Inside a toy robot's head, a cross piece ties the two side walls together over the battery box, and a child lifts it off by hand to change the cells. Heights count from the deck and widths from the middle: the box is 33 mm wide with its lid at 20 mm, and the walls are 2 mm thick, centred at ±18 mm and 32 mm tall, each with a notch 1.8 mm wide from its top down to 25 mm. The 2 mm deck has openings 5 mm long and 1.8 mm wide at ±24.5 mm to hold its feet, and the yearly need is 50,000.

The notches take a 2 mm sheet, so I cut this from card on a steel-rule die. It is a bridge, 32 mm high to finish level with the walls.

The opening under it is 37.8 mm wide and 21 mm high, 1 mm above the lid, so the box never carries it. From there a slot runs on up to 25 mm over each wall and meets the end of the wall's notch. Above the slots 7 mm of board remains.

The wings outside the walls make it a brace. Their inner edges stand at 18.9 mm, 0.1 mm inside the walls' outer faces, so they press the walls inward and stop them spreading. The wings are 57 mm across at the foot, wide enough for a 5 mm tab on each side, and step in to 53 mm above. Fingers can grip the 7.5 mm that stands outside each wall there.

Friction alone holds it, so it comes off without a tool.

CAD program (FreeCAD, mm):

```python
"""Yoke. The winged cross piece that bridges the battery box and braces both sides. It lifts off by hand for a change of cells."""

import FreeCAD as App
import Part
from FreeCAD import Vector

BOARD = 2
GRIP = 0.2
LEAD_IN = 0.8  # at the mouth of each slot and the tip of each tab
HEAD_W, HEAD_H = 34, 32
SIDE_X = (HEAD_W + BOARD) / 2
YOKE_W = 57
YOKE_TOP_W = 53
YOKE_STEP_H = 21
YOKE_CORNER_R = 2.5
YOKE_LAP, YOKE_PLAY = 25, 1
YOKE_TAB_X, YOKE_TAB = 24.5, 5
BOX_H = 19
PAD_T = 1


def plate(points):
    """A board-thick plate with the given outline, standing on z = 0."""
    corners = [Vector(x, y, 0) for x, y in points]
    return Part.Face(Part.makePolygon(corners + corners[:1])).extrude(Vector(0, 0, BOARD))


def lap_slot(depth, under=GRIP):
    """An open slot with a flared mouth at the origin; it runs in along +x."""
    half = (BOARD - under) / 2
    side = [(-1, half + LEAD_IN), (0, half + LEAD_IN), (LEAD_IN, half), (depth, half)]
    return plate(side + [(x, -y) for x, y in reversed(side)])


def tab(width, length=BOARD):
    """A tab with a tapered tip; its root is at the origin and it points along -y."""
    half = width / 2
    side = [(half, 0), (half, LEAD_IN - length), (half - LEAD_IN, -length)]
    return plate([(-x, y) for x, y in side] + side[::-1])


foot = tab(YOKE_TAB)
slot = lap_slot(YOKE_LAP).rotated(Vector(0, 0, 0), Vector(0, 0, 1), 90)
step = (YOKE_W - YOKE_TOP_W) / 2
wing = [(YOKE_W / 2, 0), (YOKE_W / 2, YOKE_STEP_H), (YOKE_TOP_W / 2, YOKE_STEP_H + step), (YOKE_TOP_W / 2, HEAD_H)]

yoke = plate(wing + [(-x, y) for x, y in reversed(wing)])
top_corners = [
    e for e in yoke.Edges
    if abs(e.CenterOfMass.y - HEAD_H) < 1e-4 and abs(e.CenterOfMass.z - BOARD / 2) < 1e-4
]
yoke = yoke.makeFillet(YOKE_CORNER_R, top_corners)

yoke = yoke.cut(Part.makeBox(2 * SIDE_X, PAD_T + BOX_H + YOKE_PLAY, BOARD, Vector(-SIDE_X, 0, 0)))
for x in (-SIDE_X, SIDE_X):
    yoke = yoke.cut(slot.translated(Vector(x, 0, 0)))
for x in (-YOKE_TAB_X, YOKE_TAB_X):
    yoke = yoke.fuse(foot.translated(Vector(x, 0, 0)))

result = yoke.removeSplitter()
Part.show(result)
```
